One small target on a moving carriage has to trip a slotted light sensor at the bottom of travel and an inductive sensor, range 1.5 mm, at the top. Take the carriage's end face and mounting plane as datum: M3 threads lie in the end face, 7 and 17 mm above the plane; to the left of them, as one looks at the end face, the light sensor's slot spans 4 to 7 mm below the plane and 6.5 to 11.5 mm out, and the inductive sensor's face is 7 mm below, centred 5.5 out. The light sensor must switch when its beam is 2.5 mm inside the end face, the other at 10.5 mm inside, and both must stay on through 6 mm of overrun, with only 4 mm free in front of the end face; 300 are needed yearly.

The inductive sensor sees mild steel best, so the flag is 1.5 mm DC01, laser cut and bent once.

An upright 7 mm wide takes the two screws on the carriage's end. With their low heads it stands out about 3.2 of the 4 mm. The foot turns back under the carriage, and a blade leaves it sideways, 10.5 mm from the screws' line. That covers the inductive sensor and stops 1 mm short of the slot's bottom.

The blade's underside is 6.2 mm below the plane. This leaves 0.8 mm over the inductive sensor, within its range, and 0.7 to 0.8 mm on both sides in the slot.

Its edges lie 2.5 and 10.5 mm inside the end face, where the two sensors must switch. The 8 mm between them outlasts the 6 mm overrun. The inner bend radius equals the thickness, and the blade starts clear of the bend.

The model, in CadQuery:

```python
"""Flag. Hangs on the carriage's end; its blade runs through the light sensor and over the inductive sensor."""

import cadquery as cq

CLEAR = {1.6: 1.8, 2: 2.4, 2.5: 2.7, 3: 3.4, 4: 4.5, 5: 5.5}
FLAG_HOLES = (7, 17)
FLAG_W, FLAG_T, FLAG_TOP, FLAG_DROP, FLAG_FOOT, BLADE_L, BLADE_REACH = 7, 1.5, 21, 6.2, 10.5, 8, 10.5  # its foot and blade


def angle_section(plane, leg, foot, t):
    """A sheet bent square at a radius of its thickness; the outer corner is the origin, the foot lies along X."""
    return (
        cq.Workplane(plane)
        .moveTo(2 * t, 0)
        .lineTo(foot, 0)
        .lineTo(foot, t)
        .lineTo(2 * t, t)
        .tangentArcPoint((t, 2 * t), relative=False)
        .lineTo(t, leg)
        .lineTo(0, leg)
        .lineTo(0, 2 * t)
        .tangentArcPoint((2 * t, 0), relative=False)
        .close()
    )


corner = cq.Plane(origin=(FLAG_T, 0, -FLAG_DROP), xDir=(-1, 0, 0), normal=(0, 1, 0))
part = angle_section(corner, FLAG_TOP + FLAG_DROP, FLAG_FOOT + FLAG_T, FLAG_T).extrude(FLAG_W / 2, both=True)

blade = (
    cq.Workplane("XY")
    .box(BLADE_L, BLADE_REACH, FLAG_T, centered=False)
    .translate((-FLAG_FOOT, -BLADE_REACH, -FLAG_DROP))
)
holes = (
    cq.Workplane("YZ", origin=(FLAG_T, 0, 0))
    .pushPoints([(0, z) for z in FLAG_HOLES])
    .circle(CLEAR[3] / 2)
    .extrude(-FLAG_T)
)

result = part.union(blade).cut(holes)
```
